Plates 3 mm thick are screwed to a 20 mm aluminium profile, and the nut must be able to carry up to 1.2 kN across the groove without relying on friction. Please design the nut for it.

The groove's opening is 6.2 mm wide between lips 1.2 mm thick. Under the lips the cavity is 15.5 mm wide, and its walls close in at 45° down to 6.6 mm below the profile's face. Each plate has a reamed 6.0 mm hole over the middle of the groove. An M4 button-head screw, 8 mm long, comes through the plate. The nut is slid in from the profile's end, and the plate must still be clamped firmly against the profile. We need 40 a year.

To carry shear without friction, the nut has to fit both the groove and the plate's hole. It therefore has three steps. A foot of 12 × 9 × 3 mm lies under the lips. A neck 6.15 mm wide fills the 6.2 mm opening. A round spigot of 5.98 mm enters the reamed hole.

The neck is 1.1 mm high, and 1.2 kN along its flank is about 100 MPa. The spigot bears on 1.4 mm of the plate at 143 MPa, and around the M4 thread it shears at 77 MPa. 7075-T6 takes that easily.

The spigot ends 1.6 mm below the plate's outer face, so that the screw head clamps the plate and not the nut. An M4 button-head screw may lack full thread for 1.4 mm under its head. In a spigot that ended only 0.2 mm below the face, it could jam up to 1.2 mm before the head reaches the plate. The foot's width follows from the sloping walls: 3 mm under the lips the cavity is only 9.5 mm wide.

I mill it from square bar in two set-ups, spigot side first.

CAD program (FreeCAD, mm):

```python
"""Key nut. Its shoulders lie on z = 0, under the groove's lips."""

import FreeCAD as App
import Part
from FreeCAD import Vector

DOWEL_PLAY = 0.02
SLOT_LIP = 1.2
KEY_NUT, KEY_NECK, KEY_SPIGOT = (12, 9, 3), 6.15, 6  # fills the slot and a reamed hole, so the load across the groove needs no friction
SEAT_T = 3
KEY_NECK_H, KEY_TOP = SLOT_LIP - 0.1, SLOT_LIP + SEAT_T - 1.6  # the screw may lack full thread for 1.4 under its head


def rounded_block(length, across, height, z):
    """Block centred on the z axis, standing on z, with its upright edges rounded."""
    block = Part.makeBox(length, across, height, Vector(-length / 2, -across / 2, z))
    upright = [e for e in block.Edges if abs(e.CenterOfMass.z - (z + height / 2)) < 1e-6]
    return block.makeFillet(0.5, upright)


length, width, t = KEY_NUT
nut = rounded_block(length, width, t, -t)
nut = nut.fuse(rounded_block(length, KEY_NECK, KEY_NECK_H, 0))
nut = nut.fuse(Part.makeCylinder((KEY_SPIGOT - DOWEL_PLAY) / 2, KEY_TOP))
nut = nut.cut(Part.makeCylinder(4 / 2, 4 * KEY_TOP, Vector(0, 0, -2 * KEY_TOP)))

result = nut.removeSplitter()
Part.show(result)
```
